This housing carries the drive and the water head of a three-plunger pump. The origin is on the crank axis, with x toward the head, y along the shaft and z up (mm).

- Two ball bearings, 62 x 17, inner faces at y = ±43; 5.0 kN each toward -x
- Bearing covers at y = ±64.5: 61.94 spigot, M6 screws on a 54 square
- Three 24 crossheads at y = 0, ±30, working from x = 41.2 to 78.4; 420 N along z
- Oil seals 26 x 6, flush at x = 87; round each, a 29.8 sleeve presses with 3.0 kN
- Head at x = 106.5: M8 screws at y = ±15, ±45, z = ±17.5, pulling 13.8 kN; 10.46 x 2 pilots at (y, z) = (-15, -17.5) and (15, 17.5)
- Rear cover at x = -40: M6 at y = ±46, z = ±39
- Rails against y = ±25: M8 bolts at x = -22 and 78, z = -66
- M22 x 1.5 filler cap at (60, -15, 52)
- Crank sweep: 37 radius
- Oil up to the axis; leaked water drains
- 6,000 a year

Nearly everything here is a seat held true to the crank axis, so I want one rigid piece. At 6,000 a year that is a die casting in A380, with 0.5 mm of stock on the machined faces.

The body is an eight-sided shell with 5 mm walls. It is open at the rear, so one core forms the oil room and leaves three crosshead guides standing in it, with walls that taper from 4 mm at the root to about 3 mm at the mouth. A second core forms the nose, which is open at the front and slotted below so that leaks run out.

The bearing bore runs straight through at 62 mm, which lets both seats be cut in line. The guides are bored to 24 mm and the seal seats to 26 mm on the same axes.

A crosshead moving toward its seal would trap oil. An 8 mm drilling from the side crosses all three bores near their front ends and opens them to the oil room.

The feet are a hollow skirt, arched between the bolts, with a cross wall on each side of a bolt to take its squeeze.

The part in CadQuery (millimetres):

```python
"""Crankcase."""

import cadquery as cq
from math import radians, tan

AXIS_H = 95
PITCH = 30
CYLINDERS = (-PITCH, 0, PITCH)
SIDES = (-1, 1)
STOCK = 0.5  # on the machined faces of die castings
DRAFT = 1.5
LEAD_IN, SEAL_ANGLE = 0.5, 30  # chamfer of the bores that a seal is pushed into, and its angle for lip seals
BEARING_D = 62
BEARING_BORE = BEARING_D
GUIDE_D, GUIDE_X, GUIDE_WALL, GUIDE_MOUTH = 24, 40, 4, 1.5  # the crosshead's skirt stays inside the bore over the whole stroke
COVER_TAP, EAR_TAP, HEAD_TAP, SIDE_TAP = (6, 1, 13), (6, 1, 11.5), (8, 1.25, 19), (10, 1, 9)
PLUG_TAP = (22, 1.5, 14.5)
WALL = 5
REAR_X, KNEE_X, BROW_X, BULKHEAD_X, NOSE_X, NOSE_FLOOR_X, JOINT_X = -40, 54, 94.5, 80.5, 86, 87, 106.5
CASE_Y, SIDE_Z, ROOF_Y, REAR_Z, KNEE_Z, BROW_Z = 52.5, 28, 35.5, 46, 43, 26
BOSS_SIDE, BOSS_CORNER, BOSS_Y, COVER_SCREW_PITCH = 72, 6.5, 64.5, 54
LIGHTENING_R, LIGHTENING = 2.5, [(19, 31, 18), (31, 19, 15)]  # cored holes in the corners of the bearing bosses: x, z, depth
REAR_SCREW_Y, REAR_SCREW_Z, EAR_R, EAR_END_X = 46, 39, 5.5, -24
HEAD_SCREW_Z, POST_R, NOSE_Z, NOSE_POCKET_D, NOSE_DRAIN_W = 17.5, 7, 20.5, 30.5, 13
HEAD_SCREWS = [((i - 1.5) * PITCH, s * HEAD_SCREW_Z) for s in SIDES for i in range(4)]
PILOTS = HEAD_SCREWS[1], HEAD_SCREWS[-2]  # two legs of the head enter the nose, and centre the seals on the crosshead bores
PILOT_D = 10.5
PILOT_DEPTH = 2.5
REAR_SCREWS = [(a * REAR_SCREW_Y, b * REAR_SCREW_Z) for a in SIDES for b in SIDES]
COVER_SCREWS = [(a * COVER_SCREW_PITCH / 2, b * COVER_SCREW_PITCH / 2) for a in SIDES for b in SIDES]
ROD_SEAL_D, ROD_SEAL_W = 26, 6
FILLER_X, FILLER_Y, FILLER_D, FILLER_Z, FILLER_DEPTH = 60, -15, 30, 52, 23
SIDE_PLUG_X, SIDE_PLUG_Y, SIDE_PLUG_Z, SIDE_SPOT_D = 75, -49.5, -11.5, 15
SIDE_PLUG = cq.Plane((SIDE_PLUG_X, SIDE_PLUG_Y, SIDE_PLUG_Z), (1, 0, 0), (0, -1, 0))
GATE_X, GATE_W, GATE_T, GATE_Y = 58, 36, 4, 52.5  # what is left of the gate on the far wall
OILWAY_D, OILWAY_L = 8, 89  # feeds and vents the three crosshead bores
FOOT_HOLES, FOOT_HOLE_Z, FOOT_HOLE_D = (-22, 78), -66, 9
FOOT_MID = sum(FOOT_HOLES) / 2
FOOT_L, FOOT_Y, FOOT_Z, ARCH_L, ARCH_Z = 119, 27, -75, 48, -50
FOOT_POCKET_L, FOOT_POCKET_W, FOOT_RIB = 12, 43, 3.5
LABEL_DEPTH = 0.4
TYPE_LABEL_X = -27
TYPE_LABEL = (10, 42)
OVAL_LABEL_X = 0
OVAL_LABEL = (27, 49)
ROOF = cq.Plane(
    (0, 0, REAR_Z + (KNEE_Z - REAR_Z) * REAR_X / (REAR_X - KNEE_X)),
    (KNEE_X - REAR_X, 0, KNEE_Z - REAR_Z),
    (REAR_Z - KNEE_Z, 0, KNEE_X - REAR_X),
)
RAIL_L = 154
RAIL_Y = 25
RAIL_TOP_Z = -57
RAIL_H = AXIS_H + RAIL_TOP_Z
POCKET_D = PLUG_TAP[0] - PLUG_TAP[1]
MOUTH_D = 23.5
MOUTH_DEPTH = 3.5


def slope(angle):
    return tan(radians(angle))


def turned(*points):
    """A solid about Z from its half section of (radius, z)."""
    return cq.Workplane("XZ").polyline(points).close().revolve(360, (0, 0, 0), (0, 1, 0))


def drilled(d, depth):
    return turned((0, 0), (d / 2, 0), (d / 2, -depth), (0, -depth - d / 2 * slope(20)))


def tapped(tap):
    """A threaded hole with its tap drill."""
    d, pitch, depth = tap
    r, end = round(d - pitch + 0.01, 1) / 2, depth + 2 * pitch
    return turned((0, 0), (d / 2, 0), (d / 2, -depth), (r, -depth), (r, -end), (0, -end - r * slope(20)))


def core_pin(d, depth, draft=DRAFT):
    """A tapered core that is d across at the machined face, z = 0."""
    return turned((0, 2 * STOCK), (d / 2 + 2 * STOCK * slope(draft), 2 * STOCK), (d / 2 - depth * slope(draft), -depth), (0, -depth))


def placed(body, plane, points=((0, 0),)):
    """Copies of a body at points of a plane."""
    return cq.Workplane(plane).pushPoints(points).eachpoint(lambda at: body.val().moved(at), True)


def rounded(length, width, radius, points=((0, 0),)):
    """Rectangles with rounded corners."""
    return cq.Sketch().push(points).rect(length, width).reset().vertices().fillet(radius)


def doubled(half):
    """An outline from its right half."""
    return [*half, *[(-u, -v) for u, v in half]]


def side_plane(side, y):
    return cq.Plane((0, side * y, 0), (1, 0, 0), (0, side, 0))


def rear_plane(x):
    return cq.Plane((x, 0, 0), (0, -1, 0), (-1, 0, 0))


def front_plane(x):
    return cq.Plane((x, 0, 0), (0, 1, 0), (1, 0, 0))


def case_hull(inset, start, end):
    """The eight-sided body, or with an inset the room in it."""
    rise = 3  # runs the slanted sides on past the roof
    side = CASE_Y - SIDE_Z * slope(1)
    y, z = ROOF_Y - rise * (side - ROOF_Y) / (REAR_Z - SIDE_Z), REAR_Z + rise
    top = [(REAR_X - 10, REAR_Z + 10 * (REAR_Z - KNEE_Z) / (KNEE_X - REAR_X)), (KNEE_X, KNEE_Z), (BROW_X, BROW_Z), (BROW_X + 2, 0)]
    section = (
        cq.Workplane(front_plane(start))
        .polyline(doubled([(y, -z), (side, -SIDE_Z), (CASE_Y, 0), (side, SIDE_Z), (y, z)]))
        .close()
    )
    profile = (
        cq.Workplane("XZ", origin=(0, CASE_Y + 1, 0))
        .polyline([*[(u, -v) for u, v in top], *top[-2::-1]])
        .close()
    )
    if inset:
        section = section.offset2D(-inset, "intersection")
        profile = profile.offset2D(-inset, "intersection")
    return section.extrude(end - start, taper=1.1).intersect(profile.extrude(2 * (CASE_Y + 1)))


def bosses():
    """The bearing bosses: a square with cut corners."""
    h, c = BOSS_SIDE / 2, BOSS_SIDE / 2 - BOSS_CORNER
    return (
        cq.Workplane("XZ", origin=(0, BOSS_Y + STOCK, 0))
        .polyline(doubled([(c, -h), (h, -c), (h + c * slope(1), 0), (h, c), (c, h)]))
        .close()
        .extrude(2 * (BOSS_Y + STOCK))
    )


def ears():
    """The four lugs for the rear screws."""
    y, z = REAR_SCREW_Y, REAR_SCREW_Z
    foot = z - 13
    low, high = foot - 1, z + EAR_R + 1
    lug = (
        cq.Workplane(front_plane(REAR_X - STOCK))
        .moveTo(y + EAR_R + 0.25, foot)
        .lineTo(y + EAR_R, z)
        .threePointArc((y, z + EAR_R), (y - EAR_R, z))
        .lineTo(y - EAR_R, foot)
        .close()
        .extrude(20)
    )
    slanted = (
        cq.Workplane("XZ", origin=(0, CASE_Y, 0))
        .polyline([
            (REAR_X - 1, low),
            (EAR_END_X - (low - z) * slope(15), low),
            (EAR_END_X - (high - z) * slope(15), high),
            (REAR_X - 1, high),
        ])
        .close()
        .extrude(CASE_Y)
    )
    return lug.intersect(slanted).mirror("XZ", union=True).mirror("XY", union=True)


def nose():
    y = HEAD_SCREWS[-1][0]
    side = y + POST_R
    start, end = NOSE_X - 5, JOINT_X + STOCK
    body = (
        cq.Workplane(front_plane(start))
        .polyline(doubled([(y, -NOSE_Z), (side, -HEAD_SCREW_Z), (side + HEAD_SCREW_Z * slope(DRAFT), 0), (side, HEAD_SCREW_Z), (y, NOSE_Z)]))
        .close()
        .extrude(end - start)
        .pushPoints(HEAD_SCREWS)
        .circle(POST_R)
        .extrude(end - start)
    )

    def flare(x):
        """The slanted cheeks of the nose, cut at x."""
        half, z = CASE_Y + 0.7 * (x - NOSE_X), 30
        return doubled([(half - z * slope(2), -z), (half, 0), (half - z * slope(2), z)])

    cheeks = (
        cq.Workplane(front_plane(start))
        .polyline(flare(start))
        .close()
        .workplane(offset=end - start)
        .polyline(flare(end))
        .close()
        .loft(ruled=True)
    )
    return body.intersect(cheeks)


def feet():
    """A hollow skirt, arched between the two bolts; a cross wall on each side of a bolt takes its squeeze."""
    height = -FOOT_Z - BROW_Z
    skirt = (
        cq.Workplane(cq.Plane((FOOT_MID, 0, -BROW_Z), (1, 0, 0), (0, 0, -1)))
        .placeSketch(rounded(FOOT_L + 1, 2 * FOOT_Y + 1, 2.5))
        .extrude(height, taper=1)
    )
    pockets = (
        cq.Workplane("XY", origin=(0, 0, FOOT_Z))
        .placeSketch(
            rounded(FOOT_POCKET_L, FOOT_POCKET_W, 3, [(x, 0) for x in FOOT_HOLES]),
            rounded(FOOT_HOLES[1] - FOOT_HOLES[0] - FOOT_POCKET_L - 2 * FOOT_RIB, FOOT_POCKET_W, 3, [(FOOT_MID, 0)]),
        )
        .extrude(height, taper=DRAFT)
    )
    half = ARCH_L / 2 + RAIL_TOP_Z - FOOT_Z
    crown = half - (ARCH_Z - FOOT_Z)
    arch = (
        cq.Workplane("XZ", origin=(0, CASE_Y, 0))
        .polyline([(FOOT_MID - half, FOOT_Z), (FOOT_MID + half, FOOT_Z), (FOOT_MID + crown, ARCH_Z), (FOOT_MID - crown, ARCH_Z)])
        .close()
        .extrude(2 * CASE_Y)
    )
    return skirt.cut(pockets).cut(arch)


def case_room():
    """What the rear core leaves hollow: the oil room round the three crosshead guides."""
    room = (
        case_hull(WALL, REAR_X - 2 * STOCK, BULKHEAD_X)
        .edges()
        .filter(lambda e: REAR_X < e.Center().x < BULKHEAD_X - 1 and abs(e.Center().z) > 10)
        .fillet(2)
    )
    length = BULKHEAD_X - GUIDE_X
    room = room.cut(cq.Workplane(rear_plane(BULKHEAD_X)).rect(2 * CASE_Y, 16).extrude(length, taper=DRAFT))
    r = GUIDE_D / 2 + GUIDE_WALL
    for y in CYLINDERS:
        room = room.cut(cq.Solid.makeCone(r, r - length * slope(DRAFT), length, cq.Vector(BULKHEAD_X, y, 0), cq.Vector(-1, 0, 0)))
    mouth = GUIDE_D / 2 + 0.9
    for y in CYLINDERS:  # chamfered mouths
        room = room.union(cq.Solid.makeCone(mouth, mouth - GUIDE_MOUTH, GUIDE_MOUTH, cq.Vector(GUIDE_X, y, 0), cq.Vector(1, 0, 0)))
    pad = (  # pad for the side plug
        cq.Workplane(rear_plane(BULKHEAD_X))
        .placeSketch(rounded(17, 17, 3, [(CASE_Y - 7, SIDE_PLUG_Z + 1)]))
        .extrude(BULKHEAD_X - SIDE_PLUG_X + 7.5, taper=3)
    )
    pockets = (  # pockets that thin the brow, between the screw posts
        cq.Workplane(front_plane(BULKHEAD_X))
        .placeSketch(rounded(23, 12, 3, [(y, s * (NOSE_Z + 5.5)) for y in CYLINDERS for s in SIDES]))
        .extrude(7, taper=4)
        .intersect(case_hull(WALL, REAR_X - 2 * STOCK, BROW_X))
    )
    return room.cut(pad).union(pockets)


def nose_core():
    """What the front core leaves hollow: the drained nose, the guide bores and the screw holes."""
    start = JOINT_X + 2 * STOCK
    depth = JOINT_X + STOCK - NOSE_FLOOR_X
    core = (
        cq.Workplane(rear_plane(start))
        .rect(2 * PITCH, 18)
        .extrude(depth, taper=2)
        .center(0, -(NOSE_Z + 2) / 2)
        .rect(NOSE_DRAIN_W, NOSE_Z + 2)
        .extrude(JOINT_X - BROW_X - 2, taper=3)
    )
    r = NOSE_POCKET_D / 2 + 1
    for y in CYLINDERS:
        core = core.union(cq.Solid.makeCone(r, r - depth * slope(2), depth, cq.Vector(start, y, 0), cq.Vector(-1, 0, 0)))
    bores = [(y, 0) for y in CYLINDERS]
    return (
        core.union(placed(core_pin(ROD_SEAL_D - STOCK, ROD_SEAL_W - STOCK), front_plane(NOSE_FLOOR_X), bores))
        .union(placed(core_pin(GUIDE_D - 0.3, NOSE_FLOOR_X - GUIDE_X - GUIDE_MOUTH, 0.8), front_plane(NOSE_FLOOR_X), bores))
        .union(placed(core_pin(6.3, 21.3, 2.1), front_plane(JOINT_X), HEAD_SCREWS))
    )


def crankcase_casting():
    case = (
        case_hull(0, REAR_X - STOCK, BROW_X + 3)
        .edges()
        .filter(lambda e: e.Center().x > REAR_X and abs(e.Center().z) > SIDE_Z + 2)
        .fillet(3.5)
    )
    case = case.edges("|Y").filter(lambda e: abs(e.Center().x - BROW_X) < 0.1).fillet(1.5)  # brow

    # bearing bosses, blended into the walls
    h = BOSS_SIDE / 2 + 1
    case = (
        case.union(bosses())
        .edges(cq.selectors.BoxSelector((-h, -CASE_Y - 1, -h), (h, CASE_Y + 1, h), boundingbox=True))
        .fillet(1.5)
    )

    # filler neck, blended into the roof
    neck = cq.Solid.makeCone(FILLER_D / 2 + 22 * slope(DRAFT), FILLER_D / 2, 22, cq.Vector(FILLER_X, FILLER_Y, FILLER_Z + STOCK - 22))
    r = FILLER_D / 2 + 1
    case = (
        case.union(neck)
        .edges(
            cq.selectors.BoxSelector(
                (FILLER_X - r, FILLER_Y - r, FILLER_Z - 22),
                (FILLER_X + r, FILLER_Y + r, FILLER_Z - 1),
                boundingbox=True,
            )
        )
        .fillet(2)
    )

    case = case.union(ears()).union(nose()).union(feet())
    case = case.union(cq.Workplane("XY", origin=(GATE_X, GATE_Y - 2, 0)).box(GATE_W, 4, GATE_T))

    # seats of the labels
    seats = (
        rounded(TYPE_LABEL[0] + 2, TYPE_LABEL[1] + 2, 2, [(TYPE_LABEL_X, 0)])
        .push([(OVAL_LABEL_X, 0)])
        .ellipse(OVAL_LABEL[0] / 2 + 1, OVAL_LABEL[1] / 2 + 1)
        .reset()
        .faces()
        .vals()
    )
    for seat in seats:
        case = case.cut(cq.Solid.extrudeLinear(seat.moved(cq.Location(ROOF)), cq.Vector(0, 0, -LABEL_DEPTH)))

    case = case.cut(case_room()).cut(nose_core())
    for side in SIDES:
        face = side_plane(side, BOSS_Y)
        case = case.cut(placed(core_pin(BEARING_D - STOCK, 27, 2), face))
        case = case.cut(placed(core_pin(4.5, 15, 2.5), face, COVER_SCREWS))
        for u, v, depth in LIGHTENING:  # chamfered at the mouth
            pin = turned((0, 2 * STOCK), (LIGHTENING_R + 1.3, 2 * STOCK), (LIGHTENING_R, -STOCK), (LIGHTENING_R - 0.8, -depth), (0, -depth))
            case = case.cut(placed(pin, face, [(a * u, b * v) for a in SIDES for b in SIDES]))
    return (
        case.cut(placed(core_pin(8.6, 10, 2.5).translate((0, 0, 1)), SIDE_PLUG))
        .cut(placed(core_pin(4.5, 13.3, 2.7), rear_plane(REAR_X), REAR_SCREWS))
        .cut(core_pin(POCKET_D - STOCK, 24, 2).translate((FILLER_X, FILLER_Y, FILLER_Z)))
    )


# machined faces
case = crankcase_casting().intersect(
    cq.Workplane("XY", origin=(REAR_X, 0, FOOT_Z - 1)).box(JOINT_X - REAR_X, 2 * BOSS_Y, FILLER_Z - FOOT_Z + 1, centered=(False, True, False))
)

# bearing bores, from both sides, and the cover screws
bearing = turned((0, 0), (BEARING_BORE / 2 + LEAD_IN, 0), (BEARING_BORE / 2, -LEAD_IN), (BEARING_BORE / 2, -BOSS_Y), (0, -BOSS_Y))
for s in SIDES:
    case = case.cut(placed(bearing, side_plane(s, BOSS_Y)))
    case = case.cut(placed(tapped(COVER_TAP), side_plane(s, BOSS_Y), COVER_SCREWS))

case = case.cut(
    cq.Workplane("XZ", origin=(0, BOSS_Y, 0))
    .pushPoints([(x, FOOT_HOLE_Z) for x in FOOT_HOLES])
    .circle(FOOT_HOLE_D / 2)
    .extrude(2 * BOSS_Y)
)
case = case.cut(placed(tapped(EAR_TAP), rear_plane(REAR_X), REAR_SCREWS))
case = case.cut(placed(tapped(HEAD_TAP), front_plane(JOINT_X), HEAD_SCREWS))
case = case.cut(cq.Workplane(front_plane(JOINT_X)).pushPoints(PILOTS).circle(PILOT_D / 2).extrude(-PILOT_DEPTH))

# seal seats and crosshead guides
guide_end = NOSE_FLOOR_X - GUIDE_X + 1
guide = turned(
    (0, 2),
    (NOSE_POCKET_D / 2, 2),
    (NOSE_POCKET_D / 2, 0),
    (ROD_SEAL_D / 2 + LEAD_IN, 0),
    (ROD_SEAL_D / 2, -LEAD_IN / slope(SEAL_ANGLE)),
    (ROD_SEAL_D / 2, -ROD_SEAL_W),
    (GUIDE_D / 2, -ROD_SEAL_W),
    (GUIDE_D / 2, -guide_end),
    (0, -guide_end),
)
case = case.cut(placed(guide, front_plane(NOSE_FLOOR_X), [(y, 0) for y in CYLINDERS]))

# filler
filler = turned(
    (0, 0),
    (MOUTH_D / 2 + LEAD_IN, 0),
    (MOUTH_D / 2, -LEAD_IN),
    (MOUTH_D / 2, -MOUTH_DEPTH),
    (PLUG_TAP[0] / 2, -MOUTH_DEPTH),
    (PLUG_TAP[0] / 2, -PLUG_TAP[2]),
    (POCKET_D / 2, -PLUG_TAP[2]),
    (POCKET_D / 2, -FILLER_DEPTH),
    (0, -FILLER_DEPTH),
)
case = case.cut(filler.translate((FILLER_X, FILLER_Y, FILLER_Z)))

# side plug and oilway
case = case.cut(cq.Workplane(SIDE_PLUG).circle(SIDE_SPOT_D / 2).extrude(5))
case = case.cut(placed(tapped(SIDE_TAP), SIDE_PLUG)).cut(placed(drilled(OILWAY_D, OILWAY_L), SIDE_PLUG))

# seats of the rails
for s in SIDES:
    case = case.cut(cq.Workplane("XY", origin=(FOOT_MID, s * (RAIL_Y + 5), RAIL_TOP_Z - RAIL_H / 2)).box(RAIL_L, 10, RAIL_H))

result = case
```
